- The lifting and turning column of a wafer robot. It carries the arm and slides 350 mm through a plastic seal of 100.4 mm bore in the deck flange.
- Datum: the shoulder of the mast's foot. Above it the foot has a spigot 96.45 mm across and 20 mm high, with a 1 mm chamfer round its top. An 8 mm dowel stands out at the front, 9 mm up. Five M4 threads lie 11 mm up, 72° apart, the first 27° to the right of the dowel. The tube is lowered over both.
- Top: a 304 cap, 100 mm across, seats at 468.5 mm. Its spigot is 96.45 mm across and 2 mm deep.
- Inside hangs the arm's drive; its hose fitting reaches 45.6 mm from the axis.
- Loads: 1 kg at 685 mm from the axis, where the whole robot may droop 0.5 mm; 87 N m of torque at the foot in an end stop (estimate, to be tested).
- Wiped with alcohol, ISO Class 3 air. 300 a year; the shop cannot grind long parts.

The seal fixes the outside at 100 mm. A 2 mm wall leaves a 96 mm bore, 2.4 mm clear of the hose fitting. It is also stiff enough: 1 kg at 685 mm gives 6.7 N m, which tilts the top by 6,720 x 468 / (193,000 x 739,500) = 0.00002 rad. That lowers the wafer by 0.015 mm.

I choose 304 tube with turned ends. It can be polished instead of ground, stands alcohol, and welds to the cap, which leaves no screws or gap at that joint. A 0.8 mm bevel takes the weld.

Both ends are bored to 96.5 mm, so that the spigots centre the tube within 0.05 mm.

Five M4 screws hold the foot, but their 4.5 mm holes could let the wafer swing 0.5 x 685 / 50 = 6.9 mm after a hard stop. An 8.03 mm slot, open at the bottom, therefore fits over the dowel and cuts this to 0.4 mm.

The model, in CadQuery:

```python
"""Mast tube."""

import cadquery as cq

BODY_H = 603
FLANGE_T = 12
FLANGE_TOP = BODY_H + FLANGE_T
COLLAR_H = 4
OVERTRAVEL = 3.5  # free under the parked arm and elbow
MAST_D = 100
MAST_WALL = 2
MAST_Z = 150
MAST_TOP = FLANGE_TOP + COLLAR_H + OVERTRAVEL - 1
MAST_CAP_T = 5
MAST_CAP_SPIGOT = 2
MAST_SCREW_Z = 161
MAST_SCREWS = 5
MAST_SCREW_START = 9  # degrees
MAST_DOWEL = (8, 14)  # in the foot; a slot in the tube takes the torque from it: diameter, length
MAST_DOWEL_Z = 159
MAST_DOWEL_PLAY = 0.03
MAST_L = MAST_TOP - MAST_CAP_T + MAST_CAP_SPIGOT - MAST_Z
MAST_SEAT_D = 96.5
MAST_SEATS = (20, 3)  # depth of the bores at foot and top
WELD_BEVEL = 0.8  # on tube and cap
GAP = 0.5
CLEARANCE = {2: 2.4, 2.5: 2.9, 3: 3.4, 4: 4.5, 5: 5.5, 6: 6.6}

MAST_ANGLES = [MAST_SCREW_START + 360 * k / MAST_SCREWS for k in range(MAST_SCREWS)]
MAST_SLOT = (MAST_DOWEL[0] + MAST_DOWEL_PLAY, MAST_DOWEL_Z - MAST_Z + GAP)  # width, height of its round end's centre

tube = (
    cq.Workplane("XY")
    .circle(MAST_D / 2)
    .extrude(MAST_L)
    .faces(">Z")
    .edges()
    .chamfer(WELD_BEVEL)
    .faces(">Z")
    .workplane()
    .hole(MAST_D - 2 * MAST_WALL)
    .faces("<Z")
    .workplane()
    .hole(MAST_SEAT_D, MAST_SEATS[0])
    .faces(">Z")
    .workplane()
    .hole(MAST_SEAT_D, MAST_SEATS[1])
)

screw_hole = (
    cq.Workplane("YZ", origin=(0, 0, MAST_SCREW_Z - MAST_Z))
    .circle(CLEARANCE[4] / 2)
    .extrude(MAST_D / 2 + 1)
)
for angle in MAST_ANGLES:
    tube = tube.cut(screw_hole.rotate((0, 0, 0), (0, 0, 1), angle))

slot = (
    cq.Workplane("XZ")
    .slot2D(2 * MAST_SLOT[1] + MAST_SLOT[0], MAST_SLOT[0], 90)
    .extrude(MAST_D / 2)
)
tube = tube.cut(slot)

result = tube
```
